Filament melts in this piece of a print head, at 210 °C.

Neighbours, measured from the filament's axis and from the plane where nozzle and heat break meet:

- Heat break from above: M6, 5 mm of thread, then a thin neck; its collar starts 7 mm above the plane.
- Nozzle from below: M6, 5 mm of thread, then its hexagon. The two must jam on each other, not on this piece.
- Cartridge heater: 6 mm diameter, 20 mm long, 40 W.
- Thermistor cartridge: 3 mm diameter, 15 mm long.

Both cartridges must be held firmly and be replaceable. The temperature should be read close to the melt, and warm-up should take no more than three minutes. The head moves fast, so the piece should be small. 300 are needed a year.

Small and conductive means aluminium: a 25 x 20 x 10 mm block of 6061, milled from plate. At 210 °C it loses much of its temper, but it carries hardly any load. Solid, it weighs 13.5 g, so 190 K needs 13.5 × 0.9 × 190 = 2.3 kJ, or about a minute at 40 W before losses.

The 10 mm height is the two threads' length. I set it 0.5 mm high, so the nozzle's hexagon stands clear and the nozzle jams on the heat break.

The width matches the heater's 20 mm. Heater and thermistor lie across the filament on either side, 8 and 6.5 mm off its axis, which leaves 2 mm of metal between each hole and the thread. Both holes are reamed for good contact. An M3 set screw from the end holds the heater, and another from below holds the thermistor. The heater's screw crosses a 4 mm wall, so its thread is 4.5 mm deep, right into the heater's hole. With only 3.5 mm of full thread it could bind 0.5 mm short and leave the heater loose.

The model, in FreeCAD:

```python
"""Heater block. The filament's axis is at x = -6, y = 0; nozzle and heat break meet at z = -135."""

import FreeCAD as App
import Part
from FreeCAD import Vector

PX, PY, PZ = Vector(1, 0, 0), Vector(0, 1, 0), Vector(0, 0, 1)
PITCH = 0.5  # M3, ISO 261, coarse

FILAMENT_X = -6
HEATER_Z = (-139.5, -129.5)
HEATER_X = 2
SENSOR_X = -12.5
HEATER_MID = sum(HEATER_Z) / 2

block = Part.makeBox(25, 20, HEATER_Z[1] - HEATER_Z[0], Vector(-16, -10, HEATER_Z[0]))

# M6 for nozzle and heat break, then the cartridges' reamed holes, all through
filament = Part.makeCylinder(6 / 2, 12, Vector(FILAMENT_X, 0, HEATER_Z[0] - 1), PZ)
heater = Part.makeCylinder(6 / 2, 22, Vector(HEATER_X, -11, HEATER_MID), PY)
sensor = Part.makeCylinder(3 / 2, 22, Vector(SENSOR_X, -11, HEATER_MID), PY)

# M3 clamping screws: full thread right into the cartridges' holes
heater_screw = Part.makeCylinder(3 / 2, 4.5, Vector(9, 0, HEATER_MID), -PX)
sensor_screw = Part.makeCylinder(3 / 2, 4, Vector(SENSOR_X, 3, HEATER_Z[0]), PZ)
# the tap drill goes deeper than the thread and ends inside the sensor's hole
sensor_drill = Part.makeCylinder((3 - PITCH) / 2, 4 + 3.6 * PITCH, Vector(SENSOR_X, 3, HEATER_Z[0]), PZ)

for hole in (filament, heater, sensor, heater_screw, sensor_screw, sensor_drill):
    block = block.cut(hole)

result = block.removeSplitter()
Part.show(result)
```
